- Holds the hinge pin of a swinging chain curtain at the front of a rotor hood. Two lugs make a hinge; there are four hinges.
- Datum: rotor axis, y rearward and z up.
- Pin: 30 mm nominal, at y −630, z 765.
- Hood roof: top face at z 715, front edge at y −610. An upstand begins at y −480.
- Between two lugs, 42 mm apart, turns a knuckle 25 mm thick with a 40 mm radius.
- The hinge sees 19 kN along y and 10 kN upright if the curtain jams while its cylinder pushes. Each lug takes half.
- Dust, stones and blast.
- 40 a year.

The pin lies 20 mm ahead of the roof's edge, so the lug has to lean out over it. I cut it from 20 mm S355 plate, which welds straight to the roof.

Its foot runs from y −610 to −500, 110 mm long, and ends 20 mm before the upstand so that the weld can go round it. A 36 mm radius surrounds the pin, and straight edges join it to the foot. The heel is 20 mm high.

Half the jam load gives about 0.85 kN m at the foot, or 21 MPa. On the pin hole the pressure is 10.7 kN / (30 × 20) = 18 MPa. The thickness is therefore generous for the cylinder, and the reserve is for stones and blast.

All hinges share one pin line, so the 30 mm holes are bored in line after welding. Holes cut to size beforehand would shift with the weld and bind the curtain. A plate cut with the finished 30 mm hole would also leave nothing to bore, so I cut it with a 26 mm hole, which leaves 2 mm a side.

The part in build123d (millimetres):

```python
"""Gate hinge lug."""

import math
from build123d import *

def polar(r, angle, at=(0, 0)):
    return at[0] + r * math.cos(math.radians(angle)), at[1] + r * math.sin(math.radians(angle))


def heading(a, b):
    return math.degrees(math.atan2(b[1] - a[1], b[0] - a[0]))


HOOD_FRONT = -610
ROOF_Z = 695
ROOF_T = 20
ROOF_TOP = ROOF_Z + ROOF_T
GATE_HINGE = (-630, 765)
GATE_PIN_D = 30
GATE_ROUGH_D = GATE_PIN_D - 4  # all lugs are bored in line to the pin's size after welding
GATE_LUG_T = 20


def side(x=0):
    """Sketch in (y, z); extrudes to the left."""
    return Plane.YZ.offset(x)


def closed(plane, corners):
    """The face inside a row of corners, each one point or the three points of an arc."""
    edges = []
    for corner, following in zip(corners, corners[1:] + corners[:1]):
        if len(corner) == 3:
            edges.append(Edge.make_three_point_arc(*corner))
        if math.dist(corner[-1], following[0]) > 1e-6:
            edges.append(Edge.make_line(corner[-1], following[0]))
    face = Face(Wire(edges))
    return plane.location * (face if face.normal_at().Z > 0 else -face)


def wraps(circles):
    """For circles (a, b, r) listed anticlockwise: the angle at which a taut band meets each, and how far it wraps."""
    normals = [heading(a, b) - math.degrees(math.acos((a[2] - b[2]) / math.dist(a[:2], b[:2]))) for a, b in zip(circles, circles[1:] + circles[:1])]
    return [(start, (end - start) % 360) for start, end in zip(normals[-1:] + normals[:-1], normals)]


def taut(plane, circles):
    """The face inside a taut band round circles listed anticlockwise."""
    return closed(plane, [[polar(c[2], start + wrap * k / 2, c) for k in range(3)] if c[2] else [c[:2]] for c, (start, wrap) in zip(circles, wraps(circles))])


def disc(plane, d, bore=0, at=(0, 0)):
    return plane.location * Pos(*at) * Face(Wire.make_circle(d / 2), [Wire.make_circle(bore / 2)] if bore else [])


def boss(plane, points, d, height, mode=Mode.ADD):
    extrude([disc(plane, d, at=p[:2]) for p in points], height, dir=plane.z_dir, mode=mode)


def holes(plane, points, d, depth=None):
    """Through holes, or holes `depth` deep against the plane's normal."""
    boss(plane if depth else plane.offset(9000), points, d, -(depth or 18000), Mode.SUBTRACT)


with BuildPart() as piece:
    extrude(taut(side(), [(*GATE_HINGE, 36), (HOOD_FRONT, ROOF_TOP, 0), (HOOD_FRONT + 110, ROOF_TOP, 0), (HOOD_FRONT + 110, ROOF_TOP + 20, 0)]), GATE_LUG_T)
    holes(side(), [GATE_HINGE], GATE_ROUGH_D)

result = piece.part
```
